- Job: holds the upper ends of two crank pivot pins on a welded rail frame.
- Datum: midway between the pins, Y towards the beam.
- Pins: 16 mm, upright, at X = ±60, Y = 0. Each pushes with up to 2.8 kN, level, in any direction.
- Beam: 80 mm square steel tube, outer corner radius 10, side face at Y = 30. The plate may not stand above its roof.
- The cranks' upper thrust faces lie 9 mm below that roof and need about 1 mm of play.
- An actuator pin, with a clip reaching 9 mm from its axis, is fitted from above at X = 0, Y = -26.4.
- Rails leave 360 mm free along X.
- Both pins must line up with a lower plate in the finished frame.
- Unheated, dusty hall. 80 a year.

The thrust faces and the beam's roof leave 8 mm for the plate. That is enough, as the load lies in its plane: 2,800 / (16 × 8) is about 22 MPa in a hole. I laser-cut it from S355, which welds to the beam. The holes are cut small and reamed to 16 together with the lower plate's once the frame is welded, so that distortion does not matter.

Each pin sits in a lobe of 20 mm radius, which leaves 12 mm round the hole. A straight edge across both lobes would run at Y = -20, and the actuator pin's clip reaches to -17.4. So I hollow the middle back to Y = 6, and pin and clip pass freely.

The back edge is straight, 306 mm long, and runs to Y = 30.2, where it meets the beam's round corner. Plate and corner form a natural groove for one long weld. The ends are 26 mm deep.

The part in OpenSCAD (millimetres):

```openscad
/* Upper pivot plate. */

$fn = 192;

BEAM = 80;
BEAM_Y = 450;
PIVOT_X = 60;
PIVOT_Y = 380;
PIVOT_D = 16;
PLATE_THIN = 8;
UPPER_HALF = 153;
UPPER_END = 26;
LOBE_R = 20;
HOLLOW_Y = 6;
HOLLOW_R = 55;
UPPER_BACK = BEAM_Y - BEAM / 2 - PIVOT_Y + 0.2;  // its edge meets the beam's round corner
CORNER_R = 4;
eps = 0.01;

function polar(radius, angle, about = [0, 0]) = about + radius * [cos(angle), sin(angle)];

function bearing_of(a, b) = atan2(b[1] - a[1], b[0] - a[0]);

function arc(radius, from, to, about) =
    let (steps = ceil(abs(to - from) / 360 * $fn))
    [for (i = [0:steps]) polar(radius, from + (to - from) * i / steps, about)];

// The inner edge of a pivot plate, from its rounded right end over one lobe to the middle of the hollow.
function lobed_edge(half, end_y) =
    let (
        lobe = [PIVOT_X, 0],
        reach = norm([half, end_y] - lobe),
        leave = bearing_of(lobe, [half, end_y]) - acos(LOBE_R / reach),
        hollow = [0, HOLLOW_Y - HOLLOW_R],
        gap = norm(hollow - lobe),
        toward = bearing_of(lobe, hollow) + acos(min((LOBE_R + HOLLOW_R) / gap, 1)),
        corner = [half - CORNER_R, end_y + CORNER_R * tan(-leave / 2)]
    )
    concat(
        arc(CORNER_R, 0, leave, corner),
        arc(LOBE_R, leave, toward, lobe),
        arc(HOLLOW_R, toward + 180, 90, hollow)
    );

module outline() {
    right = lobed_edge(UPPER_HALF, UPPER_BACK - UPPER_END);
    left = [for (i = [len(right) - 2:-1:0]) [-right[i][0], right[i][1]]];
    polygon(concat(right, left, [[-UPPER_HALF, UPPER_BACK], [UPPER_HALF, UPPER_BACK]]));
}

difference() {
    linear_extrude(PLATE_THIN)
        outline();
    for (x = [-PIVOT_X, PIVOT_X])
        translate([x, 0, -eps])
            cylinder(d = PIVOT_D, h = PLATE_THIN + 2 * eps);
}
```
